Contactor, limiters and terminals of a furnace stand upright in its base, facing a service opening in the left wall. This part holds them. Once the base is closed, nobody can reach behind it.

- It stands between the base's floor and the deck, 175.5 mm apart.
- DIN rail, 250 long, screws 236 apart: level, 87.5 above the floor, its back 130 inside the wall's outer face.
- M4 screws come up through the floor and down through the deck, 144 inside that face and 110 to each side of the rail's middle.
- Units reach 42 above and below the rail's centre. Six cable-tie mounts, 19 square, go above and below them.
- Units and rail weigh 0.52 + 2 × 0.16 + 0.24 = 1.1 kg, or 11 N; they are also pressed on and wired in place.
- Free depth: up to 180 inside the wall.
- Earthed through its screws. Yearly need: 60.

Weight is no issue at 11 N. What matters is that the plate does not rock when someone pushes a unit onto the rail, so it is held at both floor and deck. That makes it a channel: one upright face with a flange at top and bottom, 2 mm sheet with two parallel bends.

The flanges are 24 mm deep and turn away from the switchgear, which leaves the space in front free for wires. Nuts are pressed into them, 14 mm behind the face, and into the face for the rail. All screws can then be driven without a hand behind the plate.

It is 270 mm wide. The rail needs 250 mm, and the outermost tie mounts reach to 131.5 mm from the middle.

The sheet is galvanised DX51D, laser-cut and bent. Inside the base it needs no paint, and the bare zinc gives the toothed screws a good earth contact.

The model, in FreeCAD:

```python
"""Mounting plate. A channel that stands between floor and deck.
The origin lies on its face behind the rail's middle, 87.5 above the floor; x runs along the rail, y up, z out toward the left wall."""

import FreeCAD as App
import Part
from FreeCAD import Vector

FLOOR_Z = 100
BASE_TOP = 277
BASE_T = 1.5
BRACKET_T = 2
CLINCH_HOLE = {3: 4.2, 4: 5.4, 6: 8.7}
PLATE_W = 270
PLATE_FLANGE = 24
PLATE_SCREWS = 220
PLATE_NUT_DEEP = 14
RAIL_SCREWS = 236
REAR_Z = 189


def rounded_block(inset, r):
    """Block inside the channel's outline, inset from its web and flanges, with its two long top edges rounded."""
    block = Part.makeBox(
        PLATE_W, top - foot - 2 * inset, PLATE_FLANGE - inset,
        Vector(-PLATE_W / 2, foot + inset, -PLATE_FLANGE))
    bends = [e for e in block.Edges
             if abs(e.CenterOfMass.x) < 0.01 and abs(e.CenterOfMass.z + inset) < 0.01]
    return block.makeFillet(r, bends)


def holes(places, normal, d, depth):
    """Holes that reach depth to both sides of the plane."""
    return [Part.makeCylinder(d / 2, 2 * depth, p - normal * depth, normal) for p in places]


BASE_H = BASE_TOP - FLOOR_Z
RAIL_PLACES = [Vector(k * RAIL_SCREWS / 2, 0, 0) for k in (-1, 1)]
NUT_PLACES = [Vector(k * PLATE_SCREWS / 2, 0, -PLATE_NUT_DEEP) for k in (-1, 1)]

top, foot = BASE_TOP - REAR_Z, FLOOR_Z + BASE_T - REAR_Z
plate = rounded_block(0, 2 * BRACKET_T).cut(rounded_block(BRACKET_T, BRACKET_T))
plate = plate.cut(holes(RAIL_PLACES, Vector(0, 0, 1), CLINCH_HOLE[4], BRACKET_T))
plate = plate.cut(holes(NUT_PLACES, Vector(0, 1, 0), CLINCH_HOLE[4], BASE_H))

result = plate
Part.show(result)
```
